Two brass terminals of a current transformer, 20 mm long, 6 mm wide and 10 mm high, need an insulating carrier that keeps the poles apart and takes the meter wires' pull off the soldered leads. Measured from the carrier's centre, the terminals are centred 11 mm to either side, and their outer sides touch the case's faces at 14 mm; wire and lead enter at opposite ends, 1.5 mm below centre, through openings up to 4.8 mm across, and each terminal takes two M3 screws from above, 6.5 and 0.5 mm toward the wire end. The leads are soldered on first, and the loaded carrier is pushed sideways into a case pocket 23.1 mm long and 13.1 mm high at its middle, narrowing by 0.6° a side toward both faces; the terminals carry 6 A indoors, nothing may feed a flame, and 20,000 are needed a year.

Each terminal arrives with its lead already soldered, so nothing may have to be threaded through a hole. I give each pole a nest that opens sideways, with 4.8 mm notches at both ends for wire and lead and a 10 mm notch above for the two screws. A pull on the wire presses the brass against the nest's end wall, which the pocket backs up.

The nests' floors lie 7.85 mm from the centre and the body ends at 13 mm. The terminals stand 1 mm proud, so the case's faces close the nests on the brass itself.

Between the nests the plastic would be 15.7 mm thick. I hollow it from both sides down to a 2 mm wall, which still separates the poles without a break.

It is injection moulded in flame-retardant PBT with 30% glass, which stays stiff beside warm terminals. The mould parts at the middle wall, and every recess opens along the pull, so it needs no slides. The outside has 0.6° of draft to suit the pocket, and 0.6 mm chamfers lead it in.

The part in build123d (millimetres):

```python
"""Terminal holder. A nest for each terminal, which the shell's face closes, and a wall between the poles."""

from build123d import *

WALL, DRAFT = 2, 0.6
OPENING_R = 0.5
PARTITION = 1.4
CHAMFER = 0.6
ENTRY_Y = 11
TERMINAL_L, TERMINAL_W, TERMINAL_H = 20, 6, 10
TUNNEL_Z = 3.5
FUNNEL_D = 4.8
CLAMP_XS = (-6.5, -0.5)
CLAMP_HOLE = 4
HOLDER_L = TERMINAL_L + 2 * PARTITION
HOLDER_H = TERMINAL_H + 2 * PARTITION
HOLDER_W = 26
POCKET_PLAY = 0.15


def span(u0, u1, v0, v1, radius=0, mode=Mode.ADD):
    """A rectangle between two pairs of edges, in the open sketch."""
    with Locations(((u0 + u1) / 2, (v0 + v1) / 2)):
        if radius:
            RectangleRounded(abs(u1 - u0), abs(v1 - v0), radius, mode=mode)
        else:
            Rectangle(abs(u1 - u0), abs(v1 - v0), mode=mode)


def column(middle, width, v0, v1, radius=0, mode=Mode.ADD):
    """A rectangle about an upright centre line, in the open sketch."""
    span(middle - width / 2, middle + width / 2, v0, v1, radius, mode)


tunnel_z = TUNNEL_Z - TERMINAL_H / 2
with BuildPart() as holder:
    with BuildSketch(Plane.XZ):
        Rectangle(HOLDER_L, HOLDER_H)
    extrude(amount=HOLDER_W / 2, taper=DRAFT)
    chamfer(holder.faces().sort_by(Axis.Y)[0].edges(), CHAMFER)
    # Nest, notched for wire, lead and screws
    with BuildSketch(Plane.XZ.offset(ENTRY_Y - TERMINAL_W / 2 - POCKET_PLAY)):
        Rectangle(TERMINAL_L + 2 * POCKET_PLAY, TERMINAL_H + POCKET_PLAY)
        column(0, 2 * HOLDER_L, tunnel_z - FUNNEL_D / 2, tunnel_z + FUNNEL_D / 2)
        span(CLAMP_XS[0] - CLAMP_HOLE / 2, CLAMP_XS[1] + CLAMP_HOLE / 2, 0, HOLDER_H)
    extrude(amount=TERMINAL_W, taper=-DRAFT, mode=Mode.SUBTRACT)
    with BuildSketch(Plane.XZ.offset(WALL / 2)):
        RectangleRounded(TERMINAL_L - WALL, TERMINAL_H - WALL / 2, OPENING_R)
    extrude(amount=ENTRY_Y, taper=-DRAFT, mode=Mode.SUBTRACT)
    mirror(about=Plane.XZ)

result = holder.part
```
